Fourteen leads rise through the middle of a robot's base in a bundle 67.6 mm across, which twists half a turn either way. This part keeps them clear of the grease and of the shaft that spins round them. Heights count from the top of the base floor, which is 18 mm thick and bored 80 mm. The hollow shaft has an 88 mm bore and turns at up to 900 rpm from 22 to 223 mm; a lip seal for an 80 mm shaft, carried by the turret, runs at up to 18 rpm from 243 to 253 mm. Inside is dry, outside is greased, and 400 are needed a year.

The bundle sets the inside and the spinning shaft the outside, so this is a thin tube with little freedom. A 68 mm bore just takes the leads. The middle is 84 mm across, which leaves 2 mm to the shaft all round and an 8 mm wall.

It is turned from drawn C45 tube. The lowest 18 mm measure 80.08 mm, a press fit of 0.08 mm in the floor's bore that also keeps the grease in. The step up to 84 mm lands on the floor and sets the height.

From 236 mm up the tube is 80 mm across for the seal's lip. It ends at 257.9 mm, 4.9 mm above the seal, so grease that creeps past has a rim to climb. The lip is made smaller than its shaft, and a plain 0.5 mm chamfer would leave a face 79 mm across, on which it can catch and fold when the seal comes down over the top. So the chamfer there is 2.25 mm deep and 4 mm high, which brings the top down to 75.5 mm, the usual lead-in for a lip on an 80 mm shaft. It begins 1 mm above the seal, and its upper edge is rounded to 0.5 mm. Both mouths of the bore are rounded to 4 mm, because the twisting leads rub there. Only 3.75 mm of wall is left at the top, too little for both roundings on a level face, so that face falls 1 mm toward the bore.

CAD program (OpenSCAD, mm):

```openscad
// Cable sleeve.

$fn = 180;

LEAD = 0.5;  // lead-in chamfer of seats, spigots and shaft ends
TIGHT = 0.02;

SLEEVE_D = 80;  // bore of the sleeve's seal

// guards the leads inside the spinning shaft
SLEEVE_START = -18;
SLEEVE_END = 258;
SPIGOT_R = SLEEVE_D / 2 + 2 * TIGHT;
BODY_R = 42;
BODY_END = 236;
SLEEVE = [
    [SPIGOT_R - LEAD, SLEEVE_START],
    [SPIGOT_R, SLEEVE_START + LEAD],
    [SPIGOT_R, 0],
    [BODY_R - LEAD, 0],
    [BODY_R, LEAD],
    [BODY_R, BODY_END - LEAD],
    [BODY_R - LEAD, BODY_END],
    [SLEEVE_D / 2, BODY_END],
];
// a long lead-in for the seal's lip, with a rounded edge
SLEEVE_TOP = [
    [SLEEVE_D / 2, SLEEVE_END - 4],
    [SLEEVE_D / 2 - 2.25, SLEEVE_END, LEAD],
];
// rounded where they rub; the top face falls toward it, to make room for that
SLEEVE_BORE = [
    [34, SLEEVE_END - 1, 4],
    [34, SLEEVE_START, 4],
    [38.5, SLEEVE_START],
];

function flat(p) = [p[0], p[1]];
function unit(v) = v / norm(v);

// The arc that rounds an outer corner [u, v, radius] of a counterclockwise outline.
function rounded(before, corner, after, steps = 24) =
    let (
        here = flat(corner),
        r = corner[2],
        back = unit(flat(before) - here),
        on = unit(flat(after) - here),
        half = acos(back * on) / 2,
        centre = here + unit(back + on) * r / sin(half),
        spoke = here + back * r / tan(half) - centre,
        start = atan2(spoke[1], spoke[0]),
        turn = 180 - 2 * half
    )
    [for (i = [0 : steps])
        let (a = start + turn * i / steps)
        centre + r * [cos(a), sin(a)]];

// A flat face through [u, v] or [u, v, corner radius].
module outline(points) {
    n = len(points);
    polygon([
        for (k = [0 : n - 1])
            each len(points[k]) > 2
                ? rounded(points[(k + n - 1) % n], points[k], points[(k + 1) % n])
                : [points[k]]
    ]);
}

// Revolves a half section of [radius, z] about z.
module turned(profile) {
    rotate_extrude()
        outline(profile);
}

turned(concat(SLEEVE, SLEEVE_TOP, SLEEVE_BORE));
```
